A slow cam in a battery toy takes its drive from this small pinion, which sits at the right-hand end of a turning 1.5 mm steel shaft. The shaft has a knurled seat and a 2 mm collar, whose end lies 2.35 mm from the face of the bearing; the pinion must fit between the two with a little end play. The drive pushes the shaft to the right, so the pinion's end runs on the bearing's face, a greased land 2.8 mm across. It drives a 32-tooth wheel of module 0.5 at 3.2 to 1, on a centre distance of 10.7 mm; that wheel is 1.6 mm wide and starts 0.15 mm from the bearing's plane. The cam's steady 20 mN m comes back through 157 to 1 as about 0.13 mN m before friction, at some 930 rpm in grease. We need 200,000 a year.

The ratio sets ten teeth. So few would be cut away at the root, and the given centres leave room for a profile shift of 0.3, which thickens the roots and still leaves 0.05 mm of play.

The load is tiny: 0.13 mN m at 2.5 mm radius is 0.05 N. What matters is that the pinion stays put on its shaft. A 1.45 mm bore presses onto the 1.5 mm knurled seat, with 1.3 mm of wall between bore and tooth root to hold the grip. The shaft's 0.2 mm chamfer starts it straight.

At 2.2 mm wide it covers the wheel fully. Pressed home against the collar, it leaves 0.15 mm to the bearing. The shaft's thrust takes up this play, and the pinion's end then runs on the 2.8 mm land, so the mark of the gate must lie outside that. It is moulded in acetal, which runs quietly with little grease.

The part in CadQuery (millimetres):

```python
"""Take-off pinion. Z = 0 is the end toward the bearing, where the bore is chamfered; the plain end goes onto the shaft first and seats on the collar."""

import math
import cadquery as cq


def polar(length, angle):
    return (length * math.cos(math.radians(angle)), length * math.sin(math.radians(angle)))


MODULE = 0.5
PRESSURE = 20
PINION_SHIFT = 0.3
PINION_T = 10
CROWN_SHAFT_D = 1.5
TAKE_OFF_W = 2.2


def toothed(teeth, shift=0.0):
    """Outline of an involute gear with its first tooth on +X."""
    alpha, pitch_r = math.radians(PRESSURE), MODULE * teeth / 2
    base, tip, root = pitch_r * math.cos(alpha), pitch_r + MODULE * (1 + min(shift, PINION_SHIFT)), pitch_r - MODULE * (1.25 - shift)
    involute = lambda a: math.tan(a) - a
    half = lambda r: math.degrees((math.pi / 2 + 2 * shift * math.tan(alpha)) / teeth + involute(alpha) - involute(math.acos(min(1, base / r))))
    foot = max(base, root + 0.1)
    radii = (root, foot, (foot + tip) / 2, tip)
    outline = cq.Workplane("XY").moveTo(*polar(root, -half(foot)))
    for k in range(teeth):
        up, down, following = ([polar(r, (k + n) * 360 / teeth + way * half(max(r, foot))) for r in radii] for n, way in ((0, -1), (0, 1), (1, -1)))
        outline = (
            outline.lineTo(*up[1])
            .threePointArc(up[2], up[3])
            .lineTo(*down[3])
            .threePointArc(down[2], down[1])
            .lineTo(*down[0])
            .lineTo(*following[0])
        )
    return outline.close()


bore_d = CROWN_SHAFT_D - 0.05

pinion = (
    toothed(PINION_T, PINION_SHIFT)
    .extrude(TAKE_OFF_W)
    .faces("<Z")
    .workplane(origin=(0, 0, 0))
    .cskHole(bore_d, bore_d + 2 * 0.25, 90)
)

result = pinion
```
